- Job: shows two inductive sensors when a pallet lift is fully down and fully up.
- Datum: the underside of the lift's steel beam, on the beam's centre line. The beam is 50.8 mm wide, with corners rounded to 10 mm, and moves 100 mm vertically.
- Sensors: M18, fixed to the base, axes horizontal and square to the beam. Their end faces stand 41 mm out from the centre line. At each end of the stroke, one sensor's axis lies 9.5 mm below the beam's underside.
- They must see steel at a gap of 2 to 4 mm, and never both at once.
- Load: its own weight and the jolts of the lift.
- Indoors, with paper dust.
- 30 a year.

The sensors need a steel face that stays put for years, so I want a solid block with nothing to bend or adjust. It is a 48 mm length sawn from 38.1 x 19.05 mm S235 flat bar and welded under the beam, then coated with it.

The block starts 10 mm behind the beam's centre line and ends 38 mm in front. That leaves a 3 mm gap to the sensors and 35 mm of the block's length under the beam. The beam's rounded corner takes 10 mm of that, so 25 mm lies on the flat for the weld. Its 19.05 mm height just covers an 18 mm sensor face, centred 9.5 mm below the beam. The 38.1 mm width leaves 10 mm on each side for a sensor or a beam that sits off its mark. The two switching points are 100 mm apart, so a block this low can't cover both. At 0.27 kg it needs no other support.

The model, in CadQuery:

```python
"""Lift flag. Welded under the beam; it faces one switch when the lift is down, and the other when it is up.
z = 0 is the beam's underside. y runs from the lift's middle toward the switches, and the beam's centre line lies at y = 314."""

import cadquery as cq

T19 = 19.05
HOME_REACH = 45
SENSOR_GAP = 3
LIFT_Y = 400
LIFT_BEAM_Y = 314

y0 = LIFT_BEAM_Y - 10
y1 = LIFT_Y - HOME_REACH - SENSOR_GAP

flag = (
    cq.Workplane("XY", origin=(0, y0, -T19))
    .box(2 * 19.05, y1 - y0, T19, centered=(True, False, False))
)

result = flag
```
